A carriage weighing 3.4 kg shoots along a catapult rail. A rope normally stops it 15 mm short of this pad. This pad catches it when the rope has stretched, at about 2 m/s.

Positions are from the rail's axis:
- The rail with its running strips is 70 mm wide and 82 mm high, and passes through.
- The carriage's front frame is 100 mm wide and reaches from 68 mm below to 76 mm above the axis. Beside the rail, its sides start 40 mm out from the axis. A narrow rope guide hangs 12 mm lower.
- Two cord ends, 20 mm thick, run 11.5 mm to each side and 56 mm up. They enter the pad at the end of the stroke.
- A 4 mm shock cord is anchored here, 54 mm below the axis.
- Two pads lie one behind the other in 40 mm, bonded together and to the rear edges of the head's two side plates. These plates are 6 mm thick and stand 35 to 41 mm out on each side; their edges reach from 48 mm below to 54 mm above the axis.

Outdoor use. Quantity: 80 a year.

The impact is ½ × 3.4 × 2² = 7 J, which plain rubber can take. The outline is flat, so the pad is cut by water jet from 15 mm sheet. Two pads and a 10 mm backing plate fill the 40 mm. A laser would char rubber this thick and taper the cut.

Its outside matches the carriage's front frame, 100 × 144 mm, so the frame meets it all round the rail. The opening for the rail has only 0.1 mm of play, which keeps the pad centred. Above the rail the opening continues 48 mm wide and up to 68 mm above the axis. The cord ends pass there with 2 mm to spare on top.

About 7,100 mm² of rubber remains. With a modulus of 3 MPa, two pads have a stiffness of 3 × 7,100 / 30 = 710 N/mm. They give roughly 4.4 mm and push back with 3.2 kN, if their whole back is supported. The head's plates alone would back only a 6 mm strip on each side, and the frame's sides overlap these strips by just 1 mm. The rubber would shear and fold outward past the plates. A 10 mm plate of aluminium 6061-T6 is therefore bonded between pads and head. It has the pad's shape with 1 mm of play round the rail, so it lies behind all the rubber that the frame pushes on. The bond also holds pads and plate against the shock cord's pull. Under the rail the plate is bent to about 47 MPa, which it bears. Pads and plate keep within the 40 mm, so the rope stops the carriage 15 mm short and the head's plates need no cut. A 15 mm hole under the rail, through pads and plate, takes the shock cord, which is knotted behind a washer.

The part in FreeCAD (millimetres):

```python
"""Buffer. x runs across the rail, y up and z along it; the rail's axis is at y = -472."""

import FreeCAD as App
import Part
from FreeCAD import Vector

RAIL = (70, 80)
RAIL_TOP = -432
RAIL_HALF = RAIL[0] / 2
TRACK = (10, 1)  # hard steel strips along the rail's four edges, which the rollers run on
TRACK_Z = (RAIL_TOP + TRACK[1], RAIL_TOP - RAIL[1] - TRACK[1])
SHOCK_CORD_Z = -526
CHEEK = 4
CHEEK_Y = 42
ROLLER = (30, 12)
ROLLER_Y = RAIL_HALF - ROLLER[1]
RAIL_PLAY = 0.6  # under and beside the rail, for the extrusion's tolerance
AXLE_Z = (TRACK_Z[0] + ROLLER[0] / 2 + 0.05, TRACK_Z[1] - ROLLER[0] / 2 - RAIL_PLAY)
CHEEK_OUTLINE = ((37, -540), (226, -540), (226, -405), (184, -358), (156, -358), (140, -408), (75, -408), (66, -356), (37, -356))
CORD_D = 15
CORD_END = (ROLLER_Y - 0.1, 20, 58, CORD_D)  # width of the eye, barrel, length, cord
BUFFER = 15
BUFFER_HOLE = 15


def window(x0, x1, y0, y1, r=0):
    """A block as thick as the buffer, with upright edges of radius r."""
    block = Part.makeBox(x1 - x0, y1 - y0, BUFFER, Vector(x0, y0, 0))
    if not r:
        return block
    return block.makeFillet(r, [e for e in block.Edges if e.BoundBox.ZLength > BUFFER / 2])


COLLAR_TOP = AXLE_Z[0] + CORD_END[1] / 2 + 10


def rail_collar(half, play):
    """A ring round the rail, with a way for the cords and their ends."""
    collar = window(-half, half, CHEEK_OUTLINE[0][1], COLLAR_TOP, 8)
    rail = window(-RAIL_HALF - play, RAIL_HALF + play, TRACK_Z[1] - min(play, 2), TRACK_Z[0] + min(play, 2))
    cords = window(-ROLLER_Y - 1, ROLLER_Y + 1, RAIL_TOP - 9, COLLAR_TOP - 8, 6)
    return collar.cut(rail).cut(cords)


def make_buffer():
    buffer = rail_collar(CHEEK_Y + CHEEK + 4, 0.1)
    hole = Part.makeCylinder(BUFFER_HOLE / 2, BUFFER, Vector(0, SHOCK_CORD_Z, 0))  # the shock cord is knotted behind a washer
    return buffer.cut(hole).removeSplitter()


result = make_buffer()
Part.show(result)
```
